Each gripper in a robot cell gets a number, written by the user on a blank label on its anodised aluminium plate.

- The free strip on the plate is 20 mm high, between the screw holes and a straight edge, and at least 40 mm wide.
- Writing space: at least 25 × 12 mm.
- It should stay on from -35 to 80 °C and survive wiping.
- Tools are bolted to the same face, with six M6 screws on a 60 mm circle round the plate's centre, so it should be as thin as practical.
- 300 a year, with no tooling.

A label of 28 × 14 mm gives the writing space with a margin round it, and leaves about 3 mm above and below in the 20 mm strip for hand placing. I take self-adhesive silver polyester: it withstands wiping and the temperature range, where paper would soak and tear. It is 0.1 mm thick, so it hardly stands above the face, though a tool flange still shouldn't rest on it. In the middle of the strip, nearly every round flange would: the label starts 34.5 mm from the plate's centre there, so any flange over 69 mm in diameter would lie on it, and the M6 threads alone reach out to 66 mm. Such a tool would sit tilted and cover the number. The label is therefore supplied loose, with a slip that says where it goes: on the strip only if the tool's flange ends within 34 mm of the centre on that side, and otherwise on the plate's rim beside a locating pin, midway between the two nearest air ports. The rim is 16.7 mm high between its chamfers, and those ports' centres are 44 mm apart along it, so the label has over 1 mm above and below and ends 8 mm from each port's centre. The rim is round, so the number is best written before the label is stuck there.

The corners have a 3 mm radius, because a square corner is the first place a cloth lifts. For 300 pieces without tooling the outline is laser-cut from sheet, so the radius costs nothing. The face stays blank.

The part in FreeCAD (millimetres):

```python
"""Label."""

import FreeCAD as App
import Part
from FreeCAD import Vector

# Supplied loose: it goes on the plate's rim, between two air ports, if the tool's flange covers the strip
LABEL_W = 28
LABEL_H = 14
LABEL_R = 3
LABEL_T = 0.1

label = Part.makeBox(LABEL_W, LABEL_H, LABEL_T, Vector(-LABEL_W / 2, -LABEL_H / 2, 0))
corners = [e for e in label.Edges
           if abs(e.Vertexes[0].Z - e.Vertexes[-1].Z) > LABEL_T / 2]
label = label.makeFillet(LABEL_R, corners)

result = label
Part.show(result)
```
